Wanted, 200 a year: the housing of a hinged lid that keeps ultraviolet in and carries a lamp over a 620 x 540 mm frame, on which it rests through a foam ring lying 4 to 34 mm in from the edge; to clear a shelf when open it may be 190 mm high. Heights are from the rim: lamp brackets fix to both sides 95 and 445 mm from the front, 68 up; the front takes a handle's M6 screws 40 mm either side of centre, 39 up; the rear takes two 80 mm fans 148 mm either side, 46 up, hinges 234 mm either side, each with three M4 screws 26 mm apart, 12 up, and a 16 mm cable gland 260 mm right, 66 up. The left side holds a 2.5 mm wire loop, legs 14 mm apart, 62 mm back, 11 up; the right side an earth screw 34 mm back, 68 up, and a strut's M5 stud 336 mm back, 37 up, pulling 257 N (90 x 573 / 201).

A box of 620 x 540 mm at 200 a year would never repay a mould, so it is 1.2 mm DC01 steel: laser cut, bent, welded at the corners and powder coated.

- **Height, 92 mm:** set by the fans. Their frames reach from 6 to 86 mm above the rim, which leaves 4.8 mm to the sheet above and below.
- **Returns, 34 mm:** at front and rear the rim turns in as far as the foam ring reaches, and backs it fully. The sides have none, because a brake's punch cannot leave a box with four; theirs are separate angles, welded in.
- **Corners:** front and rear walls and their returns fit between the sides with 0.3 mm to weld. Returns no wider than their bends would stop 1.8 mm short of the sides, and these gaps would lie outside the foam ring, where ultraviolet gets out; so past the bends they reach 1.5 mm further at each end. The seams are welded along their whole length, and the welds also fill the 3 mm reliefs at the corners.
- **Fan openings:** rings of 6 mm slots cut in the rear wall itself pass air but no fingertip. Unshaded they also let ultraviolet out, since the lamp's rear LEDs can shine between the fans' blades. A second lamp, under the frame's glass, shines up into them too. The lamp's designer is therefore asked to hang a matt black sheet from it, 500 mm from the front, 520 mm wide and reaching from the lamp's face, 70 mm up, to 5 mm below the rim; without it the lid must not be used. The second lamp's lowest light into a slot starts 125 mm below the rim, 370 mm from the front, and enters the fan 9 mm above the rim, 513 mm from the front. At the sheet it stands at 9 - 13 x 134 / 143 = -3 mm, so the sheet stops it with 2 mm to spare. The frame lies 8 mm below the rim, so the sheet clears it by 3 mm; the rear return ends 506 mm from the front, so the sheet passes it as the lamp goes in. Air passes over the sheet, through 20 mm below the roof, and round its ends. As one fan blows in and the other out, it could also pass straight between them and miss the lamp: the same designer is asked for a black foam block, 30 mm wide, 38 mm deep and 68 mm high, glued to the rear wall midway between the fans before the lamp goes in.
- **Hinge holes:** 5.4 mm, for clinch nuts, since this sheet holds fewer than two turns of M4.
- **Strut hole:** 5.5 mm, to pass the M5 stud. A separate plate welded inside holds the nut for it and spreads its pull over the thin wall.

CAD program (FreeCAD, mm):

```python
"""Lid shell."""

import math

import FreeCAD as App
import Part
from FreeCAD import Vector

W, D = 620, 540
T = 1.2  # steel sheet, bent at an inside radius of T
RELIEF, SEAM = 3, 0.3  # at the corners of a folded box; the welds fill both
EDGE_BREAK = 0.3  # the shell is too large to tumble: its cut edges are brushed by hand
M4 = 4.5
M5 = 5.5
M6 = 6.6
CLINCH = {3: (4.2, 6.3, 1.5), 4: (5.4, 7.9, 2), 5: (6.4, 8.7, 2), 6: (8.7, 11, 4)}  # hole, body, height
LID_H = 92
RIM = 34
BORDER_T = 8
HINGE_X = 234
LEAF_SCREWS = ((-26, 0, 26), [16])  # columns, rows
PIVOT_Z = -BORDER_T / 2  # frame and lid share their pins
HANDLE_PITCH = 80
HANDLE_Z = 39
STRUT_TOP = (336, 37)  # far enough back for a gas spring's dead length
SWITCH_Y = 62
LOOP_WIRE = 2.5
LOOP_R = 7
LOOP_Z = 11
RAIL_Y = 175
BRACKET_SCREW = 68
FAN_PITCH = 71.5
FAN_X = 148
CABLE_X = 260

SIDES = (-1, 1)
ALONG_X = Vector(1, 0, 0)
ALONG_Y = Vector(0, 1, 0)
HINGE_SPOTS = [Vector(s * HINGE_X + x, D, PIVOT_Z + z) for s in SIDES for x in LEAF_SCREWS[0] for z in LEAF_SCREWS[1]]
LID_FANS = [Vector(s * FAN_X, D, LID_H / 2) for s in SIDES]
LID_GLAND, LID_EARTH = Vector(CABLE_X, D, 66), Vector(W / 2, 34, BRACKET_SCREW)
STRUT_HEAD = Vector(W / 2, *STRUT_TOP)
BRACKET_SPOTS = [Vector(s * W / 2, D / 2 + b * RAIL_Y, BRACKET_SCREW) for s in SIDES for b in SIDES]
HANDLE_SPOTS = [Vector(s * HANDLE_PITCH / 2, 0, HANDLE_Z) for s in SIDES]
LOOP = Vector(-W / 2, SWITCH_Y, LOOP_Z)


def pierce(places, d, axis):
    return [Part.makeCylinder(d / 2, 4 * T, p - axis * (2 * T), axis) for p in places]


def grille(places):
    """Three rings of slots and four screw holes, for a fan."""
    cuts = []
    for place in places:

        def at(r, angle):
            return place + Vector(r * math.cos(angle), -2 * T, r * math.sin(angle))

        for r in (37, 28.5, 20):
            inner = r - 6
            # half angles of a slot, between spokes 3 wide
            a = math.pi / 4 - math.asin(1.5 / r)
            b = math.pi / 4 - math.asin(1.5 / inner)
            for quarter in range(4):
                m = quarter * math.pi / 2
                slot = Part.Wire([
                    Part.Arc(at(r, m - a), at(r, m), at(r, m + a)).toShape(),
                    Part.LineSegment(at(r, m + a), at(inner, m + b)).toShape(),
                    Part.Arc(at(inner, m + b), at(inner, m), at(inner, m - b)).toShape(),
                    Part.LineSegment(at(inner, m - b), at(r, m - a)).toShape(),
                ])
                cuts.append(Part.Face(slot).extrude(ALONG_Y * (4 * T)))
        screws = [place + Vector(i * FAN_PITCH / 2, 0, j * FAN_PITCH / 2) for i in SIDES for j in SIDES]
        cuts += pierce(screws, 2 * 2.6, ALONG_Y)
    return cuts


def break_edges(sheet):
    """Chamfers both sides of every cut made so far. Round holes stay square, as clinch nuts need."""
    edges = []
    for face in sheet.Faces:
        along = [e for e in face.Edges if abs(e.Length - T) >= 0.001]
        if len(face.Edges) - len(along) == 2:
            edges += along
    return sheet.makeChamfer(EDGE_BREAK, edges)


def rounded(box, axis, r):
    """The box with its four edges along axis rounded."""
    edges = [e for e in box.Edges if abs((e.Vertexes[1].Point - e.Vertexes[0].Point).dot(axis)) > 1]
    return box.makeFillet(r, edges)


def folded_box(height, flange):
    """Sheet box of width W and depth D, open below, with returns at front and rear."""
    # top and sides
    outer = rounded(Part.makeBox(W, 2 * D, D, Vector(-W / 2, -D / 2, height - D)), ALONG_Y, 2 * T)
    inner = rounded(
        Part.makeBox(W - 2 * T, 2 * D, D - 2 * T, Vector(-W / 2 + T, -D / 2, height - D + T)), ALONG_Y, T
    )
    side = rounded(Part.makeBox(2 * W, D, D, Vector(-W, 0, 0)), ALONG_X, 2 * T)
    sides = outer.cut(inner).common(side)
    # relieved at the ends of their bends
    for y in (0, D):
        sides = sides.cut(Part.makeBox(2 * W, 2 * RELIEF, 2 * RELIEF, Vector(-W, y - RELIEF, height - RELIEF)))

    # front, top and rear
    width = W - 2 * RELIEF
    outer = rounded(Part.makeBox(width, D, height, Vector(-width / 2, 0, 0)), ALONG_X, 2 * T)
    inner = rounded(Part.makeBox(2 * W, D - 2 * T, height - 2 * T, Vector(-W, T, T)), ALONG_X, T)
    wrap = outer.cut(inner)

    # between the bends they reach out to the sides
    reach = W / 2 - T - SEAM
    panels = [
        Part.makeBox(2 * reach, T, height - 2 * RELIEF, Vector(-reach, y, RELIEF)) for y in (0, D - T)
    ]
    # so do the returns, past their bends: a gap there would let ultraviolet out
    panels += [
        Part.makeBox(2 * reach, flange - RELIEF, T, Vector(-reach, y, 0)) for y in (RELIEF, D - flange)
    ]

    box = sides.multiFuse([wrap] + panels)
    box = box.cut(Part.makeBox(width, D - 2 * flange, T, Vector(-width / 2, flange, 0)))
    return box.removeSplitter()


brushed = True

cuts = pierce(BRACKET_SPOTS + [LID_EARTH], M4, ALONG_X)
cuts += pierce(HANDLE_SPOTS, M6, ALONG_Y)
cuts += pierce(HINGE_SPOTS, CLINCH[4][0], ALONG_Y)
cuts += pierce([STRUT_HEAD], M5, ALONG_X)
cuts += pierce([LID_GLAND], 16.4, ALONG_Y)
cuts += pierce([LOOP + Vector(0, s * LOOP_R, 0) for s in SIDES], LOOP_WIRE + 0.1, ALONG_X)
cuts += grille(LID_FANS)

lid = folded_box(LID_H, RIM).cut(cuts)
if brushed:
    lid = break_edges(lid)

result = lid
Part.show(result)
```
